We need a brace for the first bay of a vibrating screen's deck frame, to stop the frame from racking. The machine has three decks with one such bay each, so 120 a year.

Take x downhill from the deck's feed edge and z up from its row of tension bolts. On the feed side the bay is bounded by the flat face of a box beam at x 269.5 mm, from z -190 to -70. On the other side is a 108 mm round tube with its axis at x 905, z -135. Both run 1466 mm across the screen. Four lengthwise bars cross above the bay, with their lower edges at z -100.

The box runs at 16.2 Hz and about 4.2 g. Its first flexing mode is estimated at 25 Hz with 17 of the three decks' bays braced. The brace must not resonate by itself, and undersize stone has to fall past it.

One slim bar set diagonally between the two beams keeps them from shifting past each other, and stone still falls past. I saw it from 25 mm square S235 bar.

It lies at 60 degrees to the screen's length. The bay is 851 - 269.5 = 581.5 mm wide, so the bar is 1163 mm long on its centreline and spans 1007 mm of the frame's 1466 mm width.

Both ends are mitred parallel to the beams. Each cut face is 50 mm long, twice the bar's width, which gives the weld more length. At the height of the tube's axis the bar meets the tube's flank with only 1.5 mm of gap at its edges, and it passes 22 mm under the lengthwise bars.

Treated as pinned, the bar rings at (π/2) x √(6836 N m² / 4.91 kg/m) / 1.163² = 43 Hz, well above 16.2 Hz. The frequency falls with thickness: a 10 mm bar, treated the same way, would ring at 17 Hz, close to the running speed.

The part in CadQuery (millimetres):

```python
"""First brace.

The origin is the bar's middle, with x along the bar. In the deck's frame that point lies
at x 560.25, z -135, midway across the screen, and the bar is turned 60 degrees about z.
"""

import math
import cadquery as cq


def cos(degrees):
    return math.cos(math.radians(degrees))


def tan(degrees):
    return math.tan(math.radians(degrees))


BEAM_AT = (905, 1530, 2140, 2790, 3440, 4090)
BEAM_D = 108
BOX_W = 60
MESH_FROM = 210
MESH_PLAY = 0.5
FEED_STOP = MESH_FROM - MESH_PLAY
FEED_BEAM = (FEED_STOP + BOX_W / 2, -130)
BAYS = tuple(zip((FEED_BEAM[0] + BOX_W / 2, *(at + BEAM_D / 2 for at in BEAM_AT)), (at - BEAM_D / 2 for at in BEAM_AT)))  # from beam to beam
BRACE_W = 25
BRACE_ANGLE = 60


def brace_length(bay):
    return (BAYS[bay][1] - BAYS[bay][0]) / cos(BRACE_ANGLE)


bay = 0

half, mitre = brace_length(bay) / 2, BRACE_W / 2 * tan(BRACE_ANGLE)
result = (
    cq.Workplane("XY")
    .polyline([
        (-half - mitre, -BRACE_W / 2),
        (half - mitre, -BRACE_W / 2),
        (half + mitre, BRACE_W / 2),
        (mitre - half, BRACE_W / 2),
    ])
    .close()
    .extrude(BRACE_W / 2, both=True)
)
```
